Under the emergency stop button of a robotic mower, a carrier must hold two switches and two return springs and catch the button when somebody strikes it with 200 N. Take the lower face of the roof panel's two screw bosses as zero height and the button's centre as the origin; the bosses stand at y = ±49 mm and take 2.9 mm screws from below. The button's lower rim, 32 x 73 mm with round corners, rests at +4 mm and must stop at +1.5 mm.

The springs, 8 mm across and 28 mm long as fitted, push at y = ±24 against the button at +21.5. The switches, 20 x 6.4 x 10 mm with plungers 3.5 mm high, sit at y = ±8 and meet the button's pegs at +7. Rain gets in round the button. Nothing may hang lower than -14 mm. We need 20,000 a year.

Springs and switches both ask for a floor at -6.5 mm, while the stop has to be at +1.5 mm. That makes a small tub: a 2.5 mm floor with a wall about 2.5 mm thick whose top edge follows the button's rim and catches it all round, but for two notches.

Two ears reach out to the bosses. Each takes 100 N at 12.4 mm from the wall, or 1,240 N mm. A plain ear of 14 x 2.5 mm would see 85 MPa, and ABS yields at about 40. Two gussets under each ear, about 6 mm deep, bring it down to 19 MPa.

Pegs 3.6 mm across keep the springs in place. The switches press into nests 3 mm high, so they need no screws. Notches in the rear wall start at floor level; they let the leads out and the rain too. Everything draws straight up or down, so the mould needs no slides, and ABS is enough because the sun doesn't reach it.

CAD program (CadQuery, mm):

```python
"""Stop tray, at its place in the mower: the brief's origin lies at (101, 0, 184) here, and the rear is toward -X."""

import math
import cadquery as cq

SIDES = (1, -1)  # left, right

small_clear = 3.3
grip = 0.06  # by which each nest is smaller than its switch
stop_x = 101
stop_size = (27, 68)
stop_travel = 2.5
stop_seat_z = 190
tray_z, tray_t, tray_ear_z, tray_screw_y = 175, 2.5, 184, 49
stop_spring_y = 24
stop_switch_y = 8
stop_switch = (20, 6.4, 10)


def tan(degrees):
    return math.tan(math.radians(degrees))


def pad(length, width, r):
    return cq.Sketch().rect(length, width).vertices().fillet(r)


def stop_plan(grow):
    return pad(stop_size[0] + 2 * grow, stop_size[1] + 2 * grow, 8 + grow)


def level(z):
    """A workplane at height z, centred on the stop button."""
    return cq.Workplane("XY", origin=(stop_x, 0, z))


floor = tray_z + tray_t
rim_z = stop_seat_z - 2 - stop_travel

tray = level(rim_z).placeSketch(stop_plan(2.6)).extrude(tray_z - rim_z, taper=1)
ears = level(tray_ear_z).placeSketch(pad(14, 2 * tray_screw_y + 10, 4)).extrude(-tray_t, taper=1)

# gussets take a blow on the button
slope = (
    cq.Workplane("YZ", origin=(stop_x, 0, 0))
    .polyline([
        (30, tray_z + 0.4),
        (42, tray_z + 0.4),
        (tray_screw_y + 2, tray_ear_z - tray_t - 1),
        (tray_screw_y + 2, tray_ear_z),
        (30, tray_ear_z),
    ])
    .close()
    .extrude(8, both=True)
)
gussets = (
    level(tray_ear_z - 1)
    .pushPoints([(s * 5.4, (33 + tray_screw_y + 1) / 2) for s in SIDES])
    .rect(2.2, tray_screw_y + 1 - 33)
    .extrude(tray_z - tray_ear_z + 1, taper=0.7)
    .intersect(slope)
)

cavity = level(stop_seat_z).placeSketch(stop_plan(0.2)).extrude(floor - stop_seat_z, taper=1)

spring_bosses = (
    level(floor - 1)
    .pushPoints([(0, s * stop_spring_y) for s in SIDES])
    .circle(3.6 / 2 + 6 * tan(1))
    .extrude(6, taper=1)
)

# nests of the switches, and notches that pass their leads and drain the tray
switch_spots = [(0, s * stop_switch_y) for s in SIDES]
nests = (
    level(floor - 1)
    .pushPoints(switch_spots)
    .rect(stop_switch[0] + 3.4, stop_switch[1] + 3.4)
    .extrude(4, taper=1)
)
switches = (
    level(floor)
    .pushPoints(switch_spots)
    .rect(stop_switch[0] - grip, stop_switch[1] - grip)
    .extrude(4)
)
notch = (
    cq.Workplane("YZ", origin=(stop_x - 22, 0, 0))
    .polyline([(-2, floor), (2, floor), (3, 190), (-3, 190)])
    .close()
    .extrude(10)
)

screws = (
    level(tray_z)
    .pushPoints([(0, s * tray_screw_y) for s in SIDES])
    .circle(small_clear / 2)
    .extrude(190 - tray_z)
)

result = (
    tray.union(ears)
    .union(gussets)
    .union(gussets.mirror("XZ"))
    .cut(cavity)
    .union(spring_bosses)
    .union(nests)
    .cut(switches)
    .cut(notch.translate((0, stop_switch_y, 0)))
    .cut(notch.translate((0, -stop_switch_y, 0)))
    .cut(screws)
)
```
